Two stages of an actuator's gear train meet in this part. The motor drives it, and it drives an idler. In hand winding its own shaft drives it instead.

Take the shaft's collar face as zero. From there the shaft is 8 mm, with a flat 3.1 mm from its axis, and a bush stands at 17 mm. The motor's pinion has 15 teeth of module 0.8, from 10 to 18 mm along, at 22 mm centres. The idler has 38 teeth of module 1, from 1 to 9 mm along, at 26.5 mm centres, and is 40 mm across. The pressure angle is 20°, and each pair has 0.12 mm of backlash.

The motor gives 0.45 Nm at 3250 rpm. By hand, the shaft can bring up to 3.5 Nm before it shears. Expect grease, -40 to +85 °C and 20,000 pieces a year.

The centres fix both tooth counts: 2 x 22 / 0.8 - 15 = 40 for the wheel, and 2 x 26.5 - 38 = 15 for the pinion.

I sinter both gears as one piece of steel. The pinion's teeth run right up to the wheel, where a hob would have no room to run out, while a press tool forms both levels and the flatted bore.

Hand winding loads the pinion most. 3.5 Nm at 7.5 mm is 467 N, and over the idler's 8 mm face the tooth root sees about 467 / (8 x 1 x 0.29) = 200 MPa.

The wheel's 16.8 mm tip radius and the idler's 20 mm exceed their 26.5 mm centres, so the wheel must stand ahead of the idler. It runs from 10.5 to 16.5 mm, which leaves 1.5 mm to the idler and 0.5 mm to the bush.

The bore is 8.06 mm with its flat at 3.13 mm, for a bonded joint. The wall under the pinion's teeth is (12.5 - 8.06) / 2 = 2.2 mm.

CAD program (FreeCAD, mm):

```python
"""Compound gear."""

import FreeCAD as App
import Part
from FreeCAD import Vector
from math import acos, cos, degrees, pi, radians, sin, sqrt, tan


def polar(r, angle):
    return Vector(r * cos(radians(angle)), r * sin(radians(angle)), 0)


LAY_WHEEL = (0.8, 40)
LAY_PINION = (1, 15)
PRESSURE_ANGLE, BACKLASH, BOND = 20, 0.12, 0.06
LAY_D = 8
LAY_FLAT = 3.1


def prism(edges, z0, z1):
    face = Part.Face(Part.Wire(edges))
    return face.extrude(Vector(0, 0, z1 - z0)).translated(Vector(0, 0, z0))


def teeth(gear, z0, z1):
    """Involute spur teeth with round roots, the first on +X."""
    module, count = gear
    pitch, pressure = module * count / 2, radians(PRESSURE_ANGLE)
    base, foot, tip = pitch * cos(pressure), pitch - 1.05 * module, pitch + module
    start, step = max(base, foot), 360 / count

    def flank(r, middle, side):
        roll = acos(min(base / r, 1))
        half = (pi * module - BACKLASH) / 4 / pitch + tan(pressure) - pressure - tan(roll) + roll
        return polar(r, middle + side * degrees(half))

    edges = []
    for middle in (k * step for k in range(count)):
        if foot < start:
            edges.append(Part.LineSegment(flank(foot, middle, -1), flank(start, middle, -1)).toShape())
        edges.append(Part.Arc(*[flank(r, middle, -1) for r in (start, pitch, tip)]).toShape())
        edges.append(Part.LineSegment(flank(tip, middle, -1), flank(tip, middle, 1)).toShape())
        edges.append(Part.Arc(*[flank(r, middle, 1) for r in (tip, pitch, start)]).toShape())
        if foot < start:
            edges.append(Part.LineSegment(flank(start, middle, 1), flank(foot, middle, 1)).toShape())
        root = polar(pitch - 1.25 * module, middle + step / 2)
        edges.append(Part.Arc(flank(foot, middle, 1), root, flank(foot, middle + step, -1)).toShape())
    return prism(edges, z0, z1)


def flatted(d, flat, z0, z1):
    x = sqrt((d / 2) ** 2 - flat ** 2)
    left, right = Vector(-x, flat, 0), Vector(x, flat, 0)
    edges = [
        Part.Arc(left, Vector(0, -d / 2, 0), right).toShape(),
        Part.LineSegment(right, left).toShape(),
    ]
    return prism(edges, z0, z1)


LAY_STEP, LAY_LENGTH = 10.5, 16.5

part = teeth(LAY_PINION, 0, LAY_STEP)
part = part.fuse(teeth(LAY_WHEEL, LAY_STEP, LAY_LENGTH)).removeSplitter()
part = part.cut(flatted(LAY_D + BOND, LAY_FLAT + BOND / 2, 0, LAY_LENGTH))

result = part
Part.show(result)
```
